- Keeps an airlock's rolling tray at its home position, so that it cannot drift against a glass door 15 mm away.
- Datum: the vertical side face of the fixed runner under the tray. An acetal pin of 17 mm diameter hangs from the tray; its axis is 26.5 mm out from that face.
- The pin moves parallel to the face for 220 mm and must pass the device both ways.
- Space beside the runner is 17 mm high. The pin covers the height from 3 to 16.6 mm above the floor.
- The empty tray weighs 15 N and rolls with about 1 N at most. It should leave home at a pull of 5 to 10 N.
- Vacuum cycles, damp gas, disinfectant.
- 100 a year.

A bent leaf does this with no moving joint. I cut it from hard 301 strip, 0.76 x 11 mm, and fold it on a brake with 3.2 mm inside radii, about four thicknesses.

The pin's near side is 26.5 - 8.5 = 18 mm from the runner. A 50 mm arm at 25° brings the crest to 21.5 mm, so the pin must push it back 3.5 mm. The rate is 3 x 193,000 x 0.40/50³ = 1.9 N/mm, which gives 6 to 7 N sideways at about 300 MPa, low for hard strip.

The tip folds back at 30°. On that flank, with 14° of friction, the pull is about 6 x tan 44° = 6 N, still to be tested. Coming home, the pin climbs the gentler arm. A 22 mm foot takes two M3 screws through 3.4 mm holes.

The part in OpenSCAD (millimetres):

```openscad
// Tray spring. A detent: its tip bears on the pin under the tray and keeps the tray at home, off the glass door.
// Drawn lying on its foot: z = 0 is the runner's side face, and z points out from it.
// x runs along that face from the foot's bend toward home, where the pin's axis stands at x = 53.5

$fn = 96;

SPRING_T = 0.76;
SPRING_W = 11;
SPRING_R = 3.2;  // inside radius of both bends
SPRING_FOOT = 22;
SPRING_FLANK = 30;
SPRING_HOLES = [[-6, 0], [-16, 0]];
M3_CLEAR = 3.4;
TRAY_LEAF = [50, 25, 9];  // arm, angle, tip
ARC_STEPS = 24;

function polar(r, angle) = r * [cos(angle), sin(angle)];

function arc(centre, r, from, to) =
    [for (i = [0:ARC_STEPS]) centre + polar(r, from + (to - from) * i / ARC_STEPS)];

function reversed(points) = [for (i = [len(points) - 1:-1:0]) points[i]];

// The spring's side view, from the foot over the crest to the tip
module leaf_profile(arm, angle, tip) {
    crest = polar(arm, angle);
    end = crest + polar(tip, -SPRING_FLANK);

    // Bend centres, on the bisectors of the two corners
    heel_centre = polar((SPRING_R + SPRING_T) / cos(angle / 2), 90 + angle / 2);
    crest_centre = crest - polar(SPRING_R / cos((angle + SPRING_FLANK) / 2),
                                 90 + (angle - SPRING_FLANK) / 2);

    // One face of the sheet, at a height above its underside
    function face(h) = concat(
        [[-SPRING_FOOT, h]],
        arc(heel_centre, SPRING_R + SPRING_T - h, -90, angle - 90),
        arc(crest_centre, SPRING_R + h, 90 + angle, 90 - SPRING_FLANK),
        [end + polar(h, 90 - SPRING_FLANK)]
    );

    polygon(concat(face(0), reversed(face(SPRING_T))));
}

module pierce(where, d, reach = 7) {
    for (p = where)
        translate(p)
            cylinder(d = d, h = 2 * reach, center = true);
}

module leaf_spring(arm, angle, tip) {
    difference() {
        rotate([90, 0, 0])
            linear_extrude(height = SPRING_W, center = true)
                leaf_profile(arm, angle, tip);
        pierce(SPRING_HOLES, M3_CLEAR);
    }
}

leaf_spring(TRAY_LEAF[0], TRAY_LEAF[1], TRAY_LEAF[2]);
```
